A disk drive's head positioner is assembled and aligned on a bench, then fitted as one unit. This part carries it.

Datum: x = 0 under the carriage's guide rod, y = 0 at the front rod support's screws, y rearward; mm.

- Casting below: six M4 bosses at x -50 and 56, y 9, 142 and 203; its floor is 5.5 mm below their tops.
- Two rod supports: M4 screws from below at x ±11, y 0 and 206.
- Servo motor, 0.8 kg, hung below: 22 mm pilot at (30, 102), M4 screws 20 mm before and behind.
- Cam bracket: M3 at (-24, 15) and (-24, 25). Tachometer: M3 at (-36, 22) and (-36, 77).
- Switch on top: M2 screws into this part at (23.25, 205) and (32.75, 205).
- Room: x -59 to 67, rear wall at y 214.
- The carriage can strike a support with 140 N, 12 mm above this part.
- 3,000 a year.

Everything bolts to one level, so a flat plate does the job and needs no casting tool. I laser cut it from 5 mm 5052-H32 aluminium sheet and drill the screw holes: all are narrower than the sheet is thick, and a laser leaves such holes rough and tapered. The clearance holes don't locate the parts; those are aligned on the bench.

The outline is 121 x 218 mm with 8 mm corners, and clears the walls by at least 1 mm. The rod supports' screws stand 9 mm and 3 mm from the rows of casting screws, so a blow from the carriage has only 39 to 46 mm of plate to cross to the nearest bosses.

Five millimetres gives the M2 switch screws 2.5 diameters of thread. The heads of the M4 screws from below are 3.1 mm high and fit in the 5.5 mm over the casting's floor.

The M4 holes are 4.5 mm, so the whole unit can shift a quarter of a millimetre each way while it is aligned. The servo's hole is 22.3 mm for its 22 mm pilot. Two slots, 5 x 15 mm, lie on the right side.

CAD program (CadQuery, mm):

```python
"""Subplate. The brief's y = 0 is y = 403 here; the plate lies between z = 160 and 165."""

from math import radians, tan
import cadquery as cq


def grid(us, vs):
    return [(u, v) for u in us for v in vs]


def span(middle, size):
    return middle - size / 2, middle + size / 2


def shifted(points, origin):
    return [(origin[0] + u, origin[1] + v) for u, v in points]


CLEAR = {2: 2.4, 3: 3.4, 4: 4.5, 5: 5.5}  # clearance holes
SUBPLATE_X, SUBPLATE_Y, SUBPLATE_Z = (-57, 64), (398, 616), (160, 165)
SUBPLATE_SCREWS, ADJUST_SLOTS = grid((-50, 56), (412, 545, 606)), [(42, 418), (42, 586)]
SUPPORT_T = 10
SUPPORT_SCREWS = (-11, 11)
SUPPORT_YS = (403, 609)
STROKE = 90
BUSH, BUMPER = (10, 14, 10), (10.5, 17, 3)  # bore, outside, length
BUMPER_YS = (SUPPORT_YS[0] + SUPPORT_T / 2, SUPPORT_YS[1] - SUPPORT_T / 2 - BUMPER[2])
BUSH_YS = (BUMPER_YS[0] + BUMPER[2] + BUSH[2] / 2 + STROKE, BUMPER_YS[1] - BUSH[2] / 2)
LUG_T = 7
LUG_DRAFT = 1.5
TACH_X = -36
TACH_SCREWS = (425, 480)
SERVO = (30, 505)
SERVO_PILOT = 22
SERVO_SCREWS = [(0, -20), (0, 20)]
CAM_Y = 423
CAM_POST_SCREWS = grid([-24], span(CAM_Y, 10))
MICRO_SCREWS = [(2.25, -9), (11.75, -9)]
HOME_SWITCH = (21, BUSH_YS[1] + LUG_T / 2 - 20 * tan(radians(LUG_DRAFT)))


def switch_screws(place):
    """Screw positions of a switch that lies face down."""
    return [(place[0] + u, place[1] - v) for u, v in MICRO_SCREWS]


SUBPLATE_HOLES = [(SUBPLATE_SCREWS + grid(SUPPORT_SCREWS, SUPPORT_YS) + shifted(SERVO_SCREWS, SERVO), CLEAR[4]),
                  (CAM_POST_SCREWS + grid([TACH_X], TACH_SCREWS), CLEAR[3]), (switch_screws(HOME_SWITCH), 2)]

thickness = SUBPLATE_Z[1] - SUBPLATE_Z[0]

plate = (
    cq.Workplane("XY", origin=(0, 0, SUBPLATE_Z[1]))
    .moveTo(sum(SUBPLATE_X) / 2, sum(SUBPLATE_Y) / 2)
    .rect(SUBPLATE_X[1] - SUBPLATE_X[0], SUBPLATE_Y[1] - SUBPLATE_Y[0])
    .extrude(-thickness)
    .edges("|Z")
    .fillet(8)
    .pushPoints([SERVO])
    .hole(SERVO_PILOT + 0.3)
    .pushPoints(ADJUST_SLOTS)
    .slot2D(10 + 5, 5, 90)
    .cutBlind(-thickness)
)
for points, d in SUBPLATE_HOLES:
    plate = plate.pushPoints(points).hole(d)

result = plate
```
